Please design the stationary jaw of our locking pliers. It is held in a folded steel handle and takes the full grip.

Datum: the moving jaw's pivot, x rearward, y up. The handle is a channel 7 mm wide inside, with inner corners of 3 mm radius. Its spine's inner face falls from y = 22 at x = -18 to y = 16 at x = 27. Its front edge runs from (-26.5, 22) through (-24.4, 8.7) to (-21, 0). Two 6.2 mm rivets pass at (-14.5, 12.5) and (15.5, 8). The moving jaw's eye, about 6.8 mm in radius, turns about the datum.

The jaws meet on a line from the tips at (-61, -3.6), rising 4° rearward. The moving jaw carries a wire-cutting edge 14 to 24 mm ahead of the pivot, 0.7 mm below that line, and needs an anvil there.

The work pushes up with 7 kN at x = -39. It may be sheet, nuts or pipe, up to 39 HRC. Thickness limit 20 mm. Damp, oily use; 200,000 a year.

Taking moments about the rear rivet, the front one carries 7 × 54.3 / 30 = 12.7 kN. Teeth that bite 39 HRC steel and a tang with that load call for a tough steel that hardens well: 42CrMo4, drop forged, broached, hardened to 50 HRC, ground, and nickel-plated against the damp. At that hardness the jaws are baked straight after plating, lest hydrogen crack them.

The tang is 7 mm thick and fills the channel, so the jaw can't rock sideways. Its back is bevelled on both faces to reach up into the spine's rounded corners. Below, a relief stays at least 7.1 mm from the pivot and clears the turning eye.

Ahead of the handle, pads widen the bite to 13.5 mm, tapering to 12 mm at the tips. The tips have fine 1.4 mm teeth for sheet. Behind them, coarser teeth of 2.6 mm pitch follow a hollow arc of 25 mm radius, for nuts and pipe. The flat behind the arc is the cutter's anvil. Sides have 5° of draft from a parting through the middle.

The part in CadQuery (millimetres):

```python
"""Fixed jaw."""

import math
import cadquery as cq

TANG_RIVETS = [(-14.5, 12.5), (15.5, 8)]
TANG_RIVET = (6.2, 9, 2.2)  # soft, and swelled until it fills the holes of tang and cheeks
TANG_HOLE = TANG_RIVET[0]
SHEET, FRONT_W = 2, 11
PAD_T, NOSE_T, NOSE_SLOPE = 13.5, 12, 7
TANG_T = FRONT_W - 2 * SHEET  # the tang fills the channel, and its back is bevelled to reach into the spine
BACK, BACK_Z, BACK_DRAFT = [(-24, 21.7, 0), (-8, 20.7, 100), (24, 15.6, 0), (24, 30, 0), (-24, 30, 0)], 1.5, 54
DRAFT, PAD_DRAFT, PAD_ROOT_R = 5, 10, 1
FIXED_JAW = [(-27.5, -2.6, 3), (-40.5, 2.8, 20), (-51.5, -4.1, 3), (-61.3, -4.8, 1.5), (-60.6, 2.2, 14), (-52.5, 14.5, 28), (-39, 22.8, 26), (-28.6, 22.8, 3),
             (-26, 19.6, 1.5), (-8, 20.7, 50), (22, 15.9, 5.5), (22, 2, 5), (8.5, 2, 2), (4.3, 7.1, 8), (-5, 7.1, 8), (-10, -1.8, 2)]  # tang
BITE = cq.Plane(cq.Location((-61, -3.6, 0), (0, 0, 4)))
PAD = [(-2, -3, 0), (-2, 3, 0), (7, 8, 28), (21, 11.2, 38), (34, 8.4, 7), (35.8, 1, 6), (35.8, -3, 0)]
TIP_TEETH, TIP_PITCH, TIP_DEPTH, TIP_GAP = 6, 1.4, 0.6, 0.3  # the cutter shuts first; the tips follow as the pivot's play is taken up
TEETH, TOOTH_PITCH, TOOTH_DEPTH, ROOT_R = 9, 2.6, 1.4, 0.6
OVAL_FROM, OVAL_AT, OVAL_R, OVAL_H = 9.5, 22.5, 25, 3.9  # arc of the crests: start, middle, radius and rise
CUTTER_FROM = 37
CUTTER_Y = -0.7
CUTTER_RAMP = 0.7
BROACH_L, BROACH_BACK = 53, 8
THROUGH = 60


def outline(corners, plane="XY", spread=0):
    """A closed outline with rounded corners (x, y, radius); spread moves the sides of a counterclockwise one outwards."""
    path = cq.Workplane(plane)
    for i, (x, y, r) in enumerate(corners):
        corner = cq.Vector(x, y)
        back = (cq.Vector(*corners[i - 1][:2]) - corner).normalized()
        ahead = (cq.Vector(*corners[(i + 1) % len(corners)][:2]) - corner).normalized()
        inward = (back + ahead).normalized()
        half = back.getAngle(ahead) / 2
        move = math.copysign(spread, ahead.cross(back).z)
        corner = corner - inward * (move / math.sin(half))
        r = r + move if r else 0
        start = corner + back * (r / math.tan(half))
        path = path.lineTo(start.x, start.y) if i else path.moveTo(start.x, start.y)
        if r:
            middle = corner + inward * (r / math.sin(half) - r)
            end = corner + ahead * (r / math.tan(half))
            path = path.threePointArc((middle.x, middle.y), (end.x, end.y))
    return path.close()


def bite():
    """What the broach takes from the jaw."""
    tips = [(k * TIP_PITCH / 2, (TIP_GAP + (-1) ** k * TIP_DEPTH) / 2, 0) for k in range(-2, 2 * TIP_TEETH)]
    oval = []
    for k in range(2 * TEETH + 1):
        x, root = OVAL_FROM + k * TOOTH_PITCH / 2, k % 2
        crest = OVAL_H - OVAL_R + math.sqrt(OVAL_R**2 - (x - OVAL_AT) ** 2)
        oval.append((x, crest + root * TOOTH_DEPTH, root * ROOT_R))
    cutter = [(CUTTER_FROM - CUTTER_RAMP, oval[-1][1], 0), (CUTTER_FROM, CUTTER_Y, 0), (BROACH_L, CUTTER_Y, 0)]
    corners = [*tips, *oval, *cutter, (BROACH_L, -BROACH_BACK, 0), (-TIP_PITCH, -BROACH_BACK, 0)]
    return outline(corners, BITE).extrude(PAD_T, both=True)


def jaw_forging():
    """The fixed jaw as forged."""
    top, flat = PAD_T / 2, TANG_T / 2
    relief = (
        outline(PAD, BITE)
        .extrude(top, taper=PAD_DRAFT)
        .union(cq.Workplane("XY").box(3 * THROUGH, 2 * THROUGH, TANG_T))
        # the root of the pad
        .edges(cq.selectors.BoxSelector((-70, -20, flat - 0.1), (-20, 20, flat + 0.1)))
        .fillet(PAD_ROOT_R)
    )
    nose = (
        cq.Workplane(BITE)
        .workplane(offset=NOSE_T / 2)
        .transformed(rotate=(0, -NOSE_SLOPE, 0))
        .rect(2 * THROUGH, 2 * THROUGH)
        .extrude(THROUGH)
    )
    # the bevel of the back, drawn at its wide end and narrowing downwards
    back = (
        outline(BACK, spread=flat * math.tan(math.radians(BACK_DRAFT)))
        .extrude(-flat, taper=BACK_DRAFT)
        .translate((0, 0, BACK_Z + flat))
    )
    return (
        outline(FIXED_JAW)
        .extrude(top, taper=DRAFT)
        .intersect(relief)
        .cut(nose)
        .cut(back)
        .mirror("XY", union=True)
    )


rivet_holes = cq.Workplane("XY").pushPoints(TANG_RIVETS).circle(TANG_HOLE / 2).extrude(THROUGH / 2, both=True)

result = jaw_forging().cut(bite()).cut(rivet_holes)
```
